The lower front ends of a scissor lift's two inner arms slide along the hull on one cross shaft, 200 a year. Counted from the crawler's centre plane, each side has an arm with a 10 mm bush from 27.5 to 32.3 mm, then a loose spacer up to 37.4 mm, and a 3.2 mm wide roller of 10 mm bore in a slotted rail from 37.5 to 40.5 mm; all must be kept on the shaft, and the arms kept apart. Each rail may push on its roller with 420 N, grit and water reach everything, and with the lift down a fixed bar passes 7.1 mm above the shaft's axis.

One shaft through both arms makes the two sides slide together. It is turned from bright 304 bar, both ends alike.

The middle is 12 mm in diameter, which leaves 1.1 mm under the bar. Its shoulders stand 27.3 mm from the centre plane and hold the arms apart with 0.2 mm of play. The ends are 9.93 mm, to turn in the bushes and carry spacer and roller.

The rail's push acts about 9.2 mm outside the bush's middle. With the end bored for its thread the stress is 420 x 9.2 / 90 = 43 MPa.

Each end stops 40.9 mm out, 0.4 mm beyond the rail. An M5 thread there takes a screw and washer, which clamp on the shaft and not on the roller, so it stays free.

CAD program (FreeCAD, mm):

```python
"""Slider shaft."""

import FreeCAD as App
import Part
from FreeCAD import Vector

INNER_ARM_Y = 27.5
PLATE_Y = 37.5
PLATE_T = 3
ARM_PLAY = 0.2
PIN_D = 10
PIN_R = (PIN_D - 0.07) / 2  # a bush's bore closes by 0.03 as it is pressed in
PITCH = {5: 0.8}


def tap(shape, place, way, size, depth):
    """Blind threads; the core hole goes two pitches deeper."""
    thread = Part.makeCylinder(size / 2, depth, place, way)
    core = Part.makeCylinder((size - PITCH[size]) / 2, depth + 2 * PITCH[size], place, way)
    return shape.cut(thread).cut(core)


SHAFT_SHOULDER, SLIDER_END = INNER_ARM_Y - ARM_PLAY, PLATE_Y + PLATE_T + 0.4

# (r, z) of the upper half, with 0.2 and 0.3 chamfers
half = [
    (6, SHAFT_SHOULDER - 0.2),
    (6 - 0.2, SHAFT_SHOULDER),
    (PIN_R, SHAFT_SHOULDER),
    (PIN_R, SLIDER_END - 0.3),
    (PIN_R - 0.3, SLIDER_END),
]

end = SLIDER_END
profile = [*half, (0, end), (0, -end), *[(r, -z) for r, z in reversed(half)]]
points = [Vector(r, 0, z) for r, z in profile]
face = Part.Face(Part.makePolygon(points + [points[0]]))
shaft = face.revolve(Vector(0, 0, 0), Vector(0, 0, 1), 360)

shaft = tap(shaft, Vector(0, 0, end), Vector(0, 0, -1), 5, 11)
shaft = tap(shaft, Vector(0, 0, -end), Vector(0, 0, 1), 5, 11)

result = shaft
Part.show(result)
```
